Refrigerant runs to and fro through two finned coils in tubes joined in pairs at one end. The part is one such pair. A cooler has 23, so 46,000 are needed a year.

- Neighbouring tubes are 21 mm apart, in every direction used.
- Measured from the outer face of the near end plate, each leg passes a plate 1 mm thick, 340 mm of fins and a second 1 mm plate.
- Holes in plates and fin collars are 7.25 mm. The leg must slide in freely and then sit tight for good, since heat passes through this contact.
- Beyond the second plate, connecting tubes of 6.35 mm outside diameter enter the legs' ends, with at least 5 mm of overlap.
- On the near side a wall stands 34 mm from the plate.
- R134a at up to 26 bar; outdoor air on one coil, condensate on the other.

Heat and pressure both point to soft copper tube, 7 mm outside with a 0.45 wall. It is bent once to a U with a mean radius of 10.5 mm, so nothing needs joining at that end.

The leg slides into the 7.25 holes with 0.25 of play. A bullet then expands it to 7.3, which stretches the copper about 4% and presses it into the collars.

Expansion also opens the bore to 6.44 mm. That accepts the 6.35 connecting tube with 0.09 to spare, a good gap for brazing, so the ends need no separate belling.

The legs are 351 mm long: 2 before the near plate, 342 through plates and fins, and 7 beyond for a 6 mm lap. The crown reaches 16 mm from the plate, well short of the wall.

At 26 bar the expanded wall sees 2.6 x 6.44 / (2 x 0.43) = 19.5 MPa.

CAD program (FreeCAD, mm):

```python
"""Hairpin. The origin is the centre of its bend; the legs run toward -X, and the near plate's outer face lies at x = -2."""

import math
import FreeCAD as App
import Part
from FreeCAD import Vector

T = 1  # thickness of each end plate
TUBE_D, TUBE_WALL, TUBE_PITCH = 7, 0.45, 21
EXPANDED_D = 7.3
EXPANDED_BORE = math.sqrt(EXPANDED_D ** 2 - TUBE_D ** 2 + (TUBE_D - 2 * TUBE_WALL) ** 2)
COIL_L = 340
TUBE_PROUD, HAIRPIN_PROUD = 7, 2  # beyond the end plates
HAIRPIN_LEG = HAIRPIN_PROUD + COIL_L + 2 * T + TUBE_PROUD
LEFT = Vector(-1, 0, 0)
UP = Vector(0, 0, 1)


def rod(d, y, x0, x1):
    """A rod along a leg, from x0 to x1 to the left of the origin."""
    return Part.makeCylinder(d / 2, x1 - x0, Vector(-x0, y, 0), LEFT)


def half_turn(d):
    """A solid half turn about the origin, one tube pitch wide."""
    circle = Part.makeCircle(d / 2, Vector(0, -TUBE_PITCH / 2, 0), Vector(1, 0, 0))
    section = Part.Face(Part.Wire(circle))
    return section.revolve(Vector(0, 0, 0), UP, 180)


def expanded_leg(y):
    leg = rod(TUBE_D, y, 0, HAIRPIN_PROUD / 2)
    leg = leg.fuse(rod(EXPANDED_D, y, HAIRPIN_PROUD / 2, HAIRPIN_LEG))
    leg = leg.cut(rod(TUBE_D - 2 * TUBE_WALL, y, 0, HAIRPIN_PROUD))
    return leg.cut(rod(EXPANDED_BORE, y, HAIRPIN_PROUD, HAIRPIN_LEG))


# as expanded in the coil
bend = half_turn(TUBE_D).cut(half_turn(TUBE_D - 2 * TUBE_WALL))
legs = [expanded_leg(side * TUBE_PITCH / 2) for side in (-1, 1)]
hairpin = bend.multiFuse(legs).removeSplitter()

result = hairpin
Part.show(result)
```
